The piece joins a drone's carbon leg to its hinge, and carries the latch that locks it. Zero is on the leg's axis at the underside of the plate above; y points the way the leg folds, z up; mm.

- Hinge block: 6 wide, centred; 4 mm pin at y 4.5, z −4.5, which turns in the block.
- Latch: 6 wide, centred; turns on a 4 mm bush, 6.08 long, round an M2.5 screw at y −5.9, z −13.5. Its tail needs a stop at z −17.5. Opened 15°, its pad must land at y −5.5, z −25.
- Latch spring: 3 across, along y at z −20.7, inner end at y 1.
- Leg: tube 8 outside, top end at z −24.
- Stops when down: flat tips, 2 across, of two M3 set screws at x ±4.5, y −5, z −0.5. The leg swings 90° and then rests on the plate.

Worst load is 60 N across the foot at z −202, which puts 1.2 kN on the latch. Outdoor use, 800 a year.

Hinge block and latch share one plane, so the upper end is a fork: 12 wide, with a 6.1 slot down to z −17.5, whose floor is the latch's stop. The cheeks are 2.95 each. Under the latch's M2.5 screw they bear 1,200 / (2 × 2.95 × 2.5) = 81 MPa. They bear harder under the stops: pushed against the fold, the foot's 60 N puts 60 × 197.5 / 9.5 = 1,247 N on the two tips, and 1,247 / (2 × 3.14) = 199 MPa on the cheeks. 7075-T6 yields at about 500 MPa.

The 4 mm pin is pressed into both cheeks, in 3.98 holes, and turns only in the block. One cheek is tapped for the latch's screw, which clamps the bush between them.

Below, a round shank 11 across takes the tube in an 8.1 socket, 14 deep, for glue. Its side is also where the latch's pad lands. The 3.2 mm hole for the latch's spring crosses the solid part above the socket; there the foot's load gives about 60 × 181 / 89 = 122 MPa.

The cheeks' tops lie at z −0.5 and are rounded at 4 mm about the hinge, so they clear the plate as they swing. A flat land at y 9 then meets it at 90°. It is milled in 7075: profile from one side, shank and socket from below, slot from above, and the spring's hole from the latch's side.

The model, in CadQuery:

```python
"""Knuckle. The leg's socket; its fork holds the hinge block and the latch. Down, its cheeks meet the stop screws; folded, its back meets the pod plate."""

import cadquery as cq

LEG_D = 8
GLUE_GAP, LEAD_IN = 0.1, 0.4
HINGE = (4.5, -4.5)
HINGE_D = 4
LATCH_PIVOT = (-5.9, -13.5)
PIVOT_HOLE = 2.6
HEEL_GAP, FOLD_STOP = 0.5, (-6.8, -8.8)  # the knuckle swings clear of the plate, until this land of its back meets it
KNUCKLE_W, FORK_GAP, FORK_DEPTH, LEG_SOCKET_D, KNUCKLE_H, KNUCKLE_HEAD, KNUCKLE_CHAMFER, LEG_SEAT = 12, 6.1, 17.5, 11, 38, 19, 0.6, 24
LEG_SPRING_Z, LEG_SPRING_Y, LEG_SPRING_D = -20.7, (-9.3, 1), 3


def across(profile, width):
    """Extrudes a y, z outline to a width about x; a third number rounds that corner."""
    body = cq.Workplane("YZ", origin=(-width / 2, 0, 0)).polyline([p[:2] for p in profile]).close().extrude(width)
    for p in profile:
        if len(p) > 2:
            body = body.edges("|X").edges(cq.selectors.NearestToPointSelector((0, p[0], p[1]))).fillet(p[2])
    return body


def socket(body, plane, origin, d, depth):
    """A bore with a lead-in."""
    return body.copyWorkplane(cq.Workplane(plane, origin=origin)).cskHole(d, d + 2 * LEAD_IN, 90, depth)


def drill(body, plane, origin, d, depth):
    """A hole down from a place."""
    return body.copyWorkplane(cq.Workplane(plane, origin=origin)).hole(d, depth)


r, heel = LEG_SOCKET_D / 2 + 0.1, HINGE[0] - HINGE[1]
chin, head = LATCH_PIVOT[0] - 3.2, KNUCKLE_HEAD

knuckle = across([(chin + 2, -HEEL_GAP, 0.8), (chin + 2, -8, 4), (chin - 0.6, LATCH_PIVOT[1], 3), (-r, 0.3 - FORK_DEPTH, 2), (-r, -head), (r, -head), (r, -12.5, 4),
                  (heel, FOLD_STOP[1], 1.5), (heel, FOLD_STOP[0]), (heel - HEEL_GAP, FOLD_STOP[0] + 1.5, 2.5), (heel - HEEL_GAP, -HEEL_GAP, -HINGE[1] - HEEL_GAP)], KNUCKLE_W)
knuckle = knuckle.union(cq.Workplane("XY", origin=(0, 0, -head)).circle(LEG_SOCKET_D / 2).extrude(head - KNUCKLE_H))
knuckle = knuckle.faces("<Z").edges().chamfer(KNUCKLE_CHAMFER)
knuckle = knuckle.cut(cq.Workplane("XY").rect(FORK_GAP, 40).extrude(-FORK_DEPTH))

knuckle = socket(knuckle, "YX", (0, 0, -KNUCKLE_H), LEG_D + GLUE_GAP, KNUCKLE_H - LEG_SEAT)
knuckle = socket(knuckle, "YZ", (KNUCKLE_W / 2, *HINGE), HINGE_D - 0.02, KNUCKLE_W)
knuckle = drill(knuckle, "YZ", (KNUCKLE_W / 2, *LATCH_PIVOT), 2.5, KNUCKLE_W / 2)
knuckle = drill(knuckle, "ZY", (-KNUCKLE_W / 2, *LATCH_PIVOT), PIVOT_HOLE, KNUCKLE_W / 2)
knuckle = drill(knuckle, "XZ", (0, -r, LEG_SPRING_Z), LEG_SPRING_D + 0.2, r + LEG_SPRING_Y[1])

result = knuckle
```
